- Job: a removable piece of a robot hand's palm skin that covers the thumb's swing gear at the wrist corner.
- Datum: the arm face at mid palm, in the plane of the finger roots; x across the palm, y toward the fingers, z out of the palm.
- Wrist piece: top at z 20.5, M2 thread at (−39.5, 12.5).
- Palm plate: top at z 23.5, 3 mm thick, 3.2 mm hole at (−6, 40).
- Worm wheel: 25.6 mm diameter, 6 mm wide, turning about y at (−27, 25.5, 22).
- Thumb arm: sweeps through y 35.6 to 57.5, left of x −14.
- Wrist flange: 72 mm diameter about z 4, up to y 9.
- Palm shell: its edge runs 0.3 to 0.4 mm outside a smooth curve through (−21, 4), (−14, 9.5), (−4, 19), (3, 34), (−1, 50) and (−13.3, 58).
- The outside continues the palm's given surface, whose crown falls from z 42 near the wrist to z 36 at y 42. The back shell begins at z −5.3.
- Load: a fingertip pressing with 10 N. Dry laboratory.
- 20 a year.

A free-form skin at 20 a year does not repay a mould, so I print it in PA12 powder and paint it. The wall is 2 mm, but 1.6 mm at the wrist end and only about 1.3 mm where the worm wheel's pocket cuts into it; PA12 powder still prints that soundly.

One screw and one peg hold it, so the gear can be reached quickly. The M2 screw stands in a 6.2 mm boss on the wrist piece, with 2 mm of plastic under its head. At the other end a 2.9 mm peg drops 2.5 mm into the palm plate's hole and stops the panel turning. The 5 mm boss round the peg rests on the plate, so a fingertip's push goes into metal at both ends.

A round pocket of 26.8 × 8 mm clears the worm wheel by 0.6 mm at its rim and 1 mm at each side. The panel is cut away left of x −13.3 from y 35 on, where the thumb arm swings. Its lower edge ends at z −4.7, a 0.6 mm seam above the back shell.

The part in FreeCAD (millimetres):

```python
"""Hinge panel."""

import math
import FreeCAD as App
import Part
from FreeCAD import Vector

SWING_X, SWING_Z = -27, 22
WRIST_Z = 4
CLEARANCE = {1.6: 1.8, 2: 2.2, 2.5: 2.7, 3: 3.4, 6: 6.6}
CAP_HEAD = {1.6: (3, 1.5), 2: (3.8, 1.5), 2.5: (4.5, 2)}  # ISO 4762: head, key
PAN_HEAD = {1.6: (3.2, 1.3), 2: (4, 1.6), 2.2: (4.2, 1.8)}  # ISO 7045 and 7049: head, height
BASE_HALF_HEIGHT = 17.5
CHEEK_THICK = 3
BASE_TOP = BASE_HALF_HEIGHT + CHEEK_THICK
SEAM = 0.3
PALM_ROWS = [(0.5, -45, 46, -33.5, 41.4, 0, 2, 0.76, 0.6, 0.6, 0.66), (4, -48, 49.5, -34.7, 42.3, 0, 2, 0.78, 0.62, 0.62, 0.68),
             (14, -49.3, 54, -35, 40.5, 0, 0, 0.88, 0.68, 0.68, 0.76), (28, -49.3, 59.5, -35, 37.5, 2, -2, 1.0, 0.76, 0.7, 0.8),
             (42, -49.3, 64, -35, 36, 6, -2, 1.0, 0.8, 0.76, 0.82), (53, -49.4, 66.5, -35, 35.5, 6, -2, 1.02, 0.8, 0.78, 0.84),
             (65, -57.8, 67.8, -34.6, 35, 2, -2, 1.0, 0.8, 0.8, 0.88), (78, -58.8, 68, -34, 33.2, 0, -2, 0.98, 0.81, 0.87, 0.95),
             (90, -58.8, 67.2, -33.2, 31, -4, -2, 1.0, 0.87, 0.95, 1.01), (102, -58.8, 66, -32.4, 28.2, -10, -2, 1.04, 0.99, 1.0, 1.04),
             (117, -58.8, 64.3, -31.4, 27.3, -14, -2, 1.05, 1.05, 1.04, 1.06), (130, -58.8, 62.8, -29.8, 26.6, -14, -2, 1.06, 1.08, 1.04, 1.06),
             (141, -58.2, 61.6, -28.6, 24.6, -14, -2, 1.06, 1.08, 1.04, 1.06)]
SHELL_WALL, PARTING_Z = 2, -5
PANEL_SEAM = ((-21, 4), (-14, 9.5), (-4, 19), (3, 34), (-1, 50), (-13.3, 58))
NOTCH_Y, NOTCH_X = (35, 58), -13.3
LEVER_NOTCH = (-19, 22, 4.5)  # from x, to x, depth
WRIST_SCREW_Y, PANEL_SCREW_X, PANEL_PEG, PEG_HOLE_D = 12.5, -39.5, (-6, 40), 3.2
PLATE_THICK = 3
PLATE_TOP = BASE_TOP + PLATE_THICK
FLANGE_D = 72
FLANGE_THICK = 9
WORM_Y = 25.5
WHEEL_WIDTH = 6
WHEEL_OUTSIDE_D = 25.6


def slab(x, y, z):
    """A box between two values of x, y and z."""
    return Part.makeBox(abs(x[1] - x[0]), abs(y[1] - y[0]), abs(z[1] - z[0]), Vector(min(x), min(y), min(z)))


def rod(at, way, d, length):
    return Part.makeCylinder(d / 2, length, Vector(*at), Vector(*way))


def head_room(d):
    return max(CAP_HEAD.get(d, (0,))[0], PAN_HEAD.get(d, (0,))[0]) + 0.4


def counterbored(seat, way, d, depth, above=30):
    """A clearance hole from the head's seat onward, and room for the head above the seat."""
    back = [-v for v in way]
    return rod(seat, way, CLEARANCE.get(d, d + 0.3), depth).fuse(rod(seat, back, head_room(d), above))


def even(rows, count):
    """Rows at even steps, on curves that pass through the given ones and never overshoot them."""
    steps = [math.hypot(b[0] - a[0], max(abs(v - u) for u, v in zip(a[1:5], b[1:5]))) for a, b in zip(rows, rows[1:])]
    rates = [[(v - u) / h for u, v in zip(a, b)] for a, b, h in zip(rows, rows[1:], steps)]
    slopes = [rates[0], *([2 * p * q / (p + q) if p * q > 0 else 0 for p, q in zip(a, b)] for a, b in zip(rates, rates[1:])), rates[-1]]
    out = []
    for i in range(count):
        s, k = i * sum(steps) / (count - 1), 0
        while k < len(steps) - 1 and s > steps[k]:
            s, k = s - steps[k], k + 1
        t, h = s / steps[k], steps[k]
        out.append([(1 + 2 * t) * (1 - t) ** 2 * a + t * (1 - t) ** 2 * h * p + t * t * (3 - 2 * t) * b + t * t * (t - 1) * h * q
                    for a, b, p, q in zip(rows[k], rows[k + 1], slopes[k], slopes[k + 1])])
    return out


def sculpted(rows, inset=0.0, count=18):
    """A smooth body along y through rows of four curved corners; with inset, the body that much under its skin."""
    rows, wires = even(rows, count), []
    for i, (y, x0, x1, z0, z1, crown, mid, *full) in enumerate(rows):
        a, b = rows[max(i - 1, 0)], rows[min(i + 1, count - 1)]
        leans = [math.atan2(b[j] - a[j], b[0] - a[0]) * way for j, way in zip(range(1, 5), (-1, 1, -1, 1))]
        x0, x1, z0, z1 = [v + way * inset * math.cos(lean) * (1 + math.tan(lean) ** 2 / 2)
                          for v, way, lean in zip((x0, x1, z0, z1), (1, -1, 1, -1), leans)]
        ends = [(x0, mid), (crown, z1), (x1, mid), (crown, z0)]
        edges = []
        for p, q, corner, k in zip(ends, ends[1:] + ends[:1], ((x0, z1), (x1, z1), (x1, z0), (x0, z0)), full):
            p, q, corner = [Vector(u, y, v) for u, v in (p, q, corner)]
            curve = Part.BezierCurve()
            curve.setPoles([p, p + (corner - p) * k, q + (corner - q) * k, q])
            edges.append(curve.toShape())
        wires.append(Part.Wire(edges))
    return Part.makeLoft(wires, True, False, False, 8)


def palm_skin(inset=0.0):
    return sculpted(PALM_ROWS, inset, 24)


def panel_field():
    """The part of the palm that the hinge panel covers."""
    z = PARTING_Z - 1
    seam = [Vector(x, y, z) for x, y in PANEL_SEAM]
    curve = Part.BSplineCurve()
    curve.interpolate(seam)
    sides = Part.makePolygon([seam[-1], Vector(-70, seam[-1].y, z), Vector(-70, -5, z), Vector(seam[0].x, -5, z), seam[0]])
    return Part.Face(Part.Wire([curve.toShape()] + sides.Edges)).extrude(Vector(0, 0, 50 - z))


PANEL_SCREW = (PANEL_SCREW_X, WRIST_SCREW_Y, BASE_TOP + 2)


def palm_hull():
    """The palm's shell around the hinge panel, with its bosses."""
    room = palm_skin(SHELL_WALL)
    room = room.common(slab((-80, 80), (PALM_ROWS[0][0] + SHELL_WALL - 0.4, 80), (-50, 50)))
    bosses = [rod((PANEL_SCREW_X, WRIST_SCREW_Y, BASE_TOP), (0, 0, 1), 6.2, 30)]
    bosses += [rod((*PANEL_PEG, PLATE_TOP), (0, 0, 1), 5, 30)]
    for boss in bosses:
        room = room.cut(boss)
    hull = palm_skin().cut(room)
    return hull.cut(rod((0, -1, WRIST_Z), (0, 1, 0), FLANGE_D + 0.8, FLANGE_THICK + 1.2))


def palm_half():
    half = palm_hull()
    half = half.cut(slab((-90, 90), (-10, 160), (-60, PARTING_Z + SEAM)))
    half = half.cut(slab((-FLANGE_D / 2 - 0.4, FLANGE_D / 2 + 0.4), (-1, FLANGE_THICK + 0.2), (PARTING_Z, WRIST_Z)))  # so that it lifts off past the flange
    x0, x1, depth = LEVER_NOTCH
    corners = [(x0 - 3, -1), (x1 + 3, -1), (x1, depth), (x0, depth), (x0 - 3, -1)]
    notch = Part.Face(Part.makePolygon([Vector(x, y, 20) for x, y in corners])).extrude(Vector(0, 0, 30))
    return half.cut(notch)


panel = palm_half().common(panel_field())
panel = panel.cut(slab((-70, NOTCH_X), (NOTCH_Y[0], NOTCH_Y[1] + 1), (PARTING_Z - 1, 50)))
panel = panel.fuse(rod((*PANEL_PEG, PLATE_TOP + 1), (0, 0, -1), PEG_HOLE_D - 0.3, 3.5)).removeSplitter()  # a peg into the palm plate
panel = panel.cut(counterbored(PANEL_SCREW, (0, 0, -1), 2, 6))
panel = panel.cut(rod((SWING_X, WORM_Y - WHEEL_WIDTH / 2 - 1, SWING_Z), (0, 1, 0), WHEEL_OUTSIDE_D + 1.2, WHEEL_WIDTH + 2))  # room for the worm wheel

result = panel.removeSplitter()
Part.show(result)
```
